Could you do the removable cover for a control cabinet that works outdoors on a glass handler? The cabinet is a steel box, 580 mm wide and 390 mm high outside, with its open side facing rearward. Take the plane of that opening as datum.

There are four M5 nuts to fix to. Two are in the roof, 235 mm either side of the middle and 12 mm in from the opening. Two are in lugs inside, also at ±235 mm and 38 mm above the underside; the lugs' faces stand 3 mm proud of the opening. Nothing else reaches past it. Under the floor, the saddle of an air tank begins 33 mm in from the opening.

Rain must run off and not in. The cover carries no load beyond knocks, and comes off for service with one hand tool. 60 a year.

Rain decides the form: the cover has to lap over the box, not sit inside it. I fold a shallow tray from 1.5 mm DC01, 585 × 395 mm outside, with rims 35 mm deep. Its face rests on the two lugs, 3 mm off the opening, so the rims overlap the walls by 30.5 mm, and the lower one ends 2.5 mm short of the tank's saddle.

The upper rim lies on the roof and carries the cover while the screws go in. There is 1 mm of play at each side and 2 mm below, enough for folding errors and paint.

Four 5.5 mm holes match the nuts: two in the face and two in the upper rim, 16.5 mm from the outer face. All are cut in the flat by laser, before the short rims and then the long ones are folded.

The relief for the folds leaves a notch 5.5 mm square through the face and rims at each corner, and at the upper two, with the open cabinet behind them, it would let rain in. So I have both upper corners welded shut over the full 35 mm of the rims, against a copper bar that bridges the notch, and ground flush before painting; the lower two stay open as drains.

CAD program (FreeCAD, mm):

```python
"""Lid. It lies on its outer face, with y up and z toward the cabinet.

The origin is in the middle of that face, 4.5 behind the cabinet's opening and 1 below the cabinet's middle.
"""

import FreeCAD as App
import Part
from FreeCAD import Vector
from math import cos, radians, sin

COLUMN_REAR_Y = -115
RAIL_SECTION = (60, 40, 4)  # deep, high, wall
CABINET = (580, 390, 155)  # wide, high, deep
CABINET_Z = 825
SHEET_T, SHEET_R = 1.5, 2
CORNER_GAP, CORNER_RELIEF = 0.3, 2
LID_DEPTH, LID_PLAY, LID_STANDOFF = 35, 1, 3
LID_SCREW_X, LID_SCREW_RISE, LID_TOP_SCREW_IN = 235, 38, 12

SIDES = (-1, 1)
CABINET_Y = COLUMN_REAR_Y - RAIL_SECTION[0]
CABINET_FLOOR = CABINET_Z - CABINET[1] / 2
LID = (*(v + 2 * (LID_PLAY + SHEET_T) for v in CABINET[:2]), LID_DEPTH)
LID_Y = CABINET_Y - CABINET[2] - LID_STANDOFF - SHEET_T
LID_Z = CABINET_Z - LID_PLAY  # its upper rim lies on the roof
LID_TOP_SCREW_Y = CABINET_Y - CABINET[2] + LID_TOP_SCREW_IN


def fold_section(x, level, leg, t, r):
    """A folded strip seen along x: it lies on z = 0 up to its outer corner at y = 0, and rises from there."""
    bend = r + t

    def on_bend(radius):
        return Vector(x, -bend + radius * sin(radians(45)), bend - radius * cos(radians(45)))

    a, b = Vector(x, -level, 0), Vector(x, -bend, 0)
    c, d = Vector(x, 0, bend), Vector(x, 0, leg)
    e, f = Vector(x, -t, leg), Vector(x, -t, bend)
    g, h = Vector(x, -bend, t), Vector(x, -level, t)
    return Part.Face(Part.Wire([
        Part.LineSegment(a, b).toShape(),
        Part.Arc(b, on_bend(bend), c).toShape(),
        Part.LineSegment(c, d).toShape(),
        Part.LineSegment(d, e).toShape(),
        Part.LineSegment(e, f).toShape(),
        Part.Arc(f, on_bend(r), g).toShape(),
        Part.LineSegment(g, h).toShape(),
        Part.LineSegment(h, a).toShape(),
    ]))


def block(w, h, z0, z1, x=0, y=0):
    return Part.makeBox(w, h, z1 - z0, Vector(x - w / 2, y - h / 2, z0))


def mitred_rim(along, depth, level):
    """A folded rim with its outer edge on the x axis, cut at 45 degrees at both ends."""
    half = along / 2 + level
    strip = fold_section(-half, level, depth, SHEET_T, SHEET_R).extrude(Vector(2 * half, 0, 0))
    corners = [(s * (along / 2 + y), y) for s, y in ((-1, -2 * level), (1, -2 * level), (1, level), (-1, level))]
    outline = Part.makePolygon([Vector(x, y, -level) for x, y in corners + corners[:1]])
    return strip.common(Part.Face(outline).extrude(Vector(0, 0, depth + 2 * level)))


def tray(w, h, depth):
    """A sheet with four rims folded up, closed at the corners."""
    level = 2 * (SHEET_R + SHEET_T + CORNER_RELIEF)
    rims = []
    for k in range(4):
        along, out = (w, h) if k % 2 == 0 else (h, w)
        turn = App.Placement(Vector(0, 0, 0), App.Rotation(Vector(0, 0, 1), 90 * k))
        edge = turn * App.Placement(Vector(0, out / 2, 0), App.Rotation())
        rims.append(mitred_rim(along, depth, level).transformed(edge.toMatrix()))
    floor = block(w - 2 * level, h - 2 * level, 0, SHEET_T)
    return floor.multiFuse(rims).removeSplitter()


def lid_holes():
    """Holes (diameter, x, y) in the face, and (diameter, x, in from the face) in the upper rim."""
    return [(5.5, s * LID_SCREW_X, CABINET_FLOOR + LID_SCREW_RISE - LID_Z) for s in SIDES], [(5.5, s * LID_SCREW_X, LID_TOP_SCREW_Y - LID_Y) for s in SIDES]


def make_lid():
    face, rim = lid_holes()
    lid = tray(*LID)
    relief = SHEET_R + SHEET_T + CORNER_RELIEF
    gap = SHEET_T + CORNER_GAP
    for s in SIDES:  # the lower corners stay open as drains
        x, y = s * LID[0] / 2, -LID[1] / 2
        lid = lid.cut(block(2 * relief, 2 * relief, -SHEET_T, relief, x, y))
        lid = lid.cut(block(2 * gap, 2 * gap, -SHEET_T, LID_DEPTH + SHEET_T, x, y))
    for d, x, y in face:
        lid = lid.cut(Part.makeCylinder(d / 2, 4 * SHEET_T, Vector(x, y, -2 * SHEET_T)))
    for d, x, z in rim:
        lid = lid.cut(Part.makeCylinder(d / 2, 4 * SHEET_T, Vector(x, LID[1] / 2 - 2 * SHEET_T, z), Vector(0, 1, 0)))
    return lid


result = make_lid()
Part.show(result)
```
